This part protects the controller on a small robot's back from fingers and falls, while every cable and connector stays usable. Yearly need: 1,000.

Datum: the torso's rear plate, x across from its middle to the robot's right, z up from the hip axes, depth out from the plate, in mm.

- Fixing: four M2 posts, 32 long, at x = ±38, z = 65.3 and 87.8.
- Board: 68 x 56, centred at z = 64.5, its top at depth 9.6.
- Connectors face down. Mini-USB is at x = -17.5, depth 11.6, with a plug body up to 11 x 8.5. The charging socket is at x = 16, depth 15.6, with a plug up to 10 diameter.
- Slide switch at x = -1.5: its knob is 6 wide, lies at depth 10.6 to 15.6, travels 3, and points down to z = 27.5.
- Cable bundles, 7 thick: one at each side at z = 70, one at x = ±41 from below.
- The battery thermistor's two wires, 2.1 thick, come round the plate's left edge near z = 52.
- Head and shoulder leads enter at the top, within x = ±25.
- The arms swing past outside x = ±62.
- The electronics need some air.
- The board carries a Bluetooth module, which must reach a phone.

Servo leads enter from five places, and two sockets and a switch face down, so the shell needs many openings. A mould would have only 1,000 parts a year to pay for it. I laser the blank from 1.52 mm 5052-H32 with every opening in it, then fold walls, facets and flanges.

The shell is 119 wide and 62.5 high, and its face rests on the four posts. A 35° facet on each side takes the corners off, so the robot does not land on a square side edge.

The side walls stop 7 mm short of the plate, which lets the thermistor's wires in, and are notched for the arm bundles. The lower flange has two 16 mm arches for the leg bundles, a window for each plug, and a slot for the switch. That slot is open toward the plate, because the cover comes on over a knob that already sticks out. It is 11 mm wide: knob, travel and 2 mm of play. The top flange has a 60 mm notch for the leads.

A V-shaped slot, 1.8 mm wide, in the face lets air through.

Aluminium shields the Bluetooth module, so its signal has to leave by the openings. The gaps behind the side walls are 62.5 mm long and the top notch 60 mm, about half the signal's 123 mm wave, so they should pass it. The range to a phone with the cover on is still to be measured.

The part in FreeCAD (millimetres):

```python
"""Controller cover. Over the board: cables enter at the neck, the sides and two arches below, beside USB, switch and charging socket.

The outer face is on z = 0 and z runs in toward the torso plate; y is up from the hip axes, and x runs to the robot's left, against the brief's x.
"""

import FreeCAD as App
import Part
from FreeCAD import Vector
import math

SHEET = 1.52  # 0.060 inch stock
BEND_R = 1.52
OUTER_R = SHEET + BEND_R
RELIEF = 1.5  # round relief where two bends meet
SCREW_HOLE = 2.4  # clearance for 2 mm screws
COVER_FACE, COVER_HALF, FACET_ANGLE = 40.5, 59.5, 35
COVER_GAP, FLANGE_GAP = 7, 0.6  # side walls to the torso plate; flanges to their neighbours
BACK_POST, BACK_LOW, BACK_TOP = 32, 34.5, 97
BACK_SCREWS = [(x * 38, z) for x in (-1, 1) for z in (65.3, 87.8)]
V_HALF, V_TOP, V_TIP, V_WIDE = 31, 74.7, 63, 1.8
NECK_NOTCH = (60, 8)
ARM_NOTCH_Z, ARM_NOTCH_WIDE, ARM_NOTCH_DEEP = 70, 13, 16
LEG_ARCH_X, LEG_ARCH_WIDE, LEG_ARCH_DEEP = 39, 16, 19
BOARD_THICK = 1.6
BOARD_POST = 8
USB_X, SWITCH_X, JACK_X = -17.5, -1.5, 16
PORTS = [(USB_X, 2, 12, 9.5), (JACK_X, 6, 11, 11)]  # x, height above the board, wide, high: they pass a mini-B plug's body and a 5.5 x 2.1 plug's
SWITCH = (12.7, 5, 7)
KNOB = (6, 12, 5)
KNOB_TRAVEL = 3
SWITCH_SLOT = (KNOB[0] + KNOB_TRAVEL + 2, SWITCH[2])  # wide, height above the board; open toward the torso, so that the cover passes the knob
SIDES = {-1: "left", 1: "right"}


def setback(angle):
    """From the outer corner of a bend to where its radius starts."""
    return OUTER_R * math.tan(math.radians(angle) / 2)


def toward(angle):
    """The base face, with x turned toward one of its edges."""
    return App.Placement(Vector(0, 0, 0), App.Rotation(Vector(0, 0, 1), angle))


def fold(face, reach, angle, start, end):
    """Bends the sheet on a face at x = reach, from y = start to end; gives the bend and the placement of the face beyond it."""
    corners = [(start, 0), (end, 0), (end, SHEET), (start, SHEET), (start, 0)]
    section = Part.Face(Part.makePolygon([Vector(reach, y, z) for y, z in corners]))
    centre = Vector(reach, 0, OUTER_R)
    bend = section.revolve(centre, Vector(0, -1, 0), angle)
    beyond = (
        face
        * App.Placement(centre, App.Rotation(Vector(0, 1, 0), -angle))
        * App.Placement(Vector(0, 0, -OUTER_R), App.Rotation())
    )
    return bend.transformed(face.toMatrix()), beyond


def outline(points, radius, sharp=()):
    """A polygon with its corners rounded, but for those with the numbers given."""
    points = [Vector(x, y, 0) for x, y in points]
    corners = []
    for k, p in enumerate(points):
        if k in sharp:
            corners.append((p, None, p))
            continue
        back = (points[k - 1] - p).normalize()
        ahead = (points[(k + 1) % len(points)] - p).normalize()
        half = back.getAngle(ahead) / 2
        trim = radius / math.tan(half)
        middle = p + (back + ahead).normalize() * (radius / math.sin(half) - radius)
        corners.append((p + back * trim, middle, p + ahead * trim))
    edges = []
    for k, (start, middle, end) in enumerate(corners):
        if middle is not None:
            edges.append(Part.Arc(start, middle, end).toShape())
        edges.append(Part.LineSegment(end, corners[(k + 1) % len(corners)][0]).toShape())
    return Part.Face(Part.Wire(edges))


def tongue(long, wide, radius):
    """A flange's outline from x = 0, with its two free corners rounded."""
    y = wide / 2
    return outline([(0, -y), (long, -y), (long, y), (0, y)], radius, sharp=(0, 3))


def rounded(long, wide, radius):
    """A rectangle about the origin with rounded corners."""
    x, y = long / 2, wide / 2
    return outline([(-x, -y), (x, -y), (x, y), (-x, y)], radius)


def slot(long, wide):
    """A slot about the origin, along x, with round ends."""
    r = wide / 2
    x = long / 2 - r
    return Part.Face(Part.Wire([
        Part.LineSegment(Vector(-x, -r, 0), Vector(x, -r, 0)).toShape(),
        Part.Arc(Vector(x, -r, 0), Vector(x + r, 0, 0), Vector(x, r, 0)).toShape(),
        Part.LineSegment(Vector(x, r, 0), Vector(-x, r, 0)).toShape(),
        Part.Arc(Vector(-x, r, 0), Vector(-x - r, 0, 0), Vector(-x, -r, 0)).toShape(),
    ]))


def vee(tip, end, wide):
    """A V-shaped slot, symmetric about x = 0, with a sharp tip and square ends."""
    tip, end = Vector(*tip), Vector(*end)
    along = (end - tip).normalize()
    across = Vector(-along.y, along.x, 0) * (wide / 2)
    mitre = Vector(0, wide / 2 / along.x, 0)
    right = [end + across, end - across]
    left = [Vector(-p.x, p.y, 0) for p in reversed(right)]
    return Part.Face(Part.makePolygon([tip + mitre] + right + [tip - mitre] + left + [tip + mitre]))


def plate(face, profile, cuts=()):
    """Sheet on a face, with cuts through it."""
    up = Vector(0, 0, SHEET)
    solid = profile.extrude(up)
    for cut in cuts:
        solid = solid.cut(cut.extrude(up))
    return solid.transformed(face.toMatrix())


def cover(low, top, post, screws, vent, wall_cuts=(), top_cuts=(), bottom_cuts=()):
    """A shell with two facets, two side walls and two flanges. Face on z = 0, y up; the cuts are measured from the torso plate."""
    deep = post + SHEET
    flat = COVER_FACE - setback(FACET_ANGLE)
    slope = math.tan(math.radians(FACET_ANGLE))
    facet = (COVER_HALF - COVER_FACE) / math.cos(math.radians(FACET_ANGLE)) - setback(FACET_ANGLE) - setback(90 - FACET_ANGLE)
    wall = deep - (COVER_HALF - COVER_FACE) * slope - setback(90 - FACET_ANGLE)
    root, wing = flat - RELIEF, COVER_HALF - SHEET - FLANGE_GAP
    wing_start = (wing - root) * slope - OUTER_R + SHEET

    y0, y1 = low + OUTER_R, top - OUTER_R
    r = RELIEF / 2
    base = Part.Face(Part.Wire([
        Part.LineSegment(Vector(-root, y0, 0), Vector(root, y0, 0)).toShape(),
        Part.Arc(Vector(root, y0, 0), Vector(root + r, y0 + r, 0), Vector(flat, y0, 0)).toShape(),
        Part.LineSegment(Vector(flat, y0, 0), Vector(flat, y1, 0)).toShape(),
        Part.Arc(Vector(flat, y1, 0), Vector(root + r, y1 - r, 0), Vector(root, y1, 0)).toShape(),
        Part.LineSegment(Vector(root, y1, 0), Vector(-root, y1, 0)).toShape(),
        Part.Arc(Vector(-root, y1, 0), Vector(-root - r, y1 - r, 0), Vector(-flat, y1, 0)).toShape(),
        Part.LineSegment(Vector(-flat, y1, 0), Vector(-flat, y0, 0)).toShape(),
        Part.Arc(Vector(-flat, y0, 0), Vector(-root - r, y0 + r, 0), Vector(-root, y0, 0)).toShape(),
    ]))
    shell = plate(App.Placement(), base, [vee(vent[1], vent[2], V_WIDE)])
    for x, y in screws:
        shell = shell.cut(Part.makeCylinder(SCREW_HOLE / 2, SHEET, Vector(x, y, 0)))

    parts = []
    for side, way in ((0, 1), (180, -1)):
        start, end = sorted((way * low, way * top))
        bend, slant = fold(toward(side), flat, FACET_ANGLE, start, end)
        panel = Part.makeBox(facet, top - low, SHEET, Vector(0, start, 0))
        parts += [bend, panel.transformed(slant.toMatrix())]
        bend, upright = fold(slant, facet, 90 - FACET_ANGLE, start, end)
        profile = tongue(wall - COVER_GAP, top - low, 2).translated(Vector(0, way * (low + top) / 2, 0))
        cuts = [cut.translated(Vector(wall, way * at, 0)) for at, cut in wall_cuts]
        parts += [bend, plate(upright, profile, cuts)]
    for side, reach, way, flange_cuts in ((90, top - OUTER_R, 1, top_cuts), (-90, -low - OUTER_R, -1, bottom_cuts)):
        end = deep - OUTER_R - FLANGE_GAP
        edge = [(0, root), (wing_start + 1, wing), (end, wing)]
        bend, flange = fold(toward(side), reach, 90, -root, root)
        profile = outline(edge + [(x, -y) for x, y in reversed(edge)], 2, sharp=(0, 5))
        cuts = [cut.translated(Vector(deep - OUTER_R, way * at, 0)) for at, cut in flange_cuts]
        parts += [bend, plate(flange, profile, cuts)]
    return shell.multiFuse(parts).removeSplitter()


board_top = BOARD_POST + BOARD_THICK
ports = [(x, rounded(high, wide, 1).translated(Vector(-board_top - up, 0, 0))) for x, up, wide, high in PORTS]
ports.append((SWITCH_X, rounded(2 * (board_top + SWITCH_SLOT[1]), SWITCH_SLOT[0], 1)))
arches = [(side * LEG_ARCH_X, slot(2 * LEG_ARCH_DEEP, LEG_ARCH_WIDE)) for side in SIDES]
neck = [(0, rounded(2 * NECK_NOTCH[1], NECK_NOTCH[0], 2))]
arm = [(ARM_NOTCH_Z, slot(2 * ARM_NOTCH_DEEP, ARM_NOTCH_WIDE))]

result = cover(BACK_LOW, BACK_TOP, BACK_POST, BACK_SCREWS, [(-V_HALF, V_TOP), (0, V_TIP), (V_HALF, V_TOP)], arm, neck, ports + arches)
Part.show(result)
```
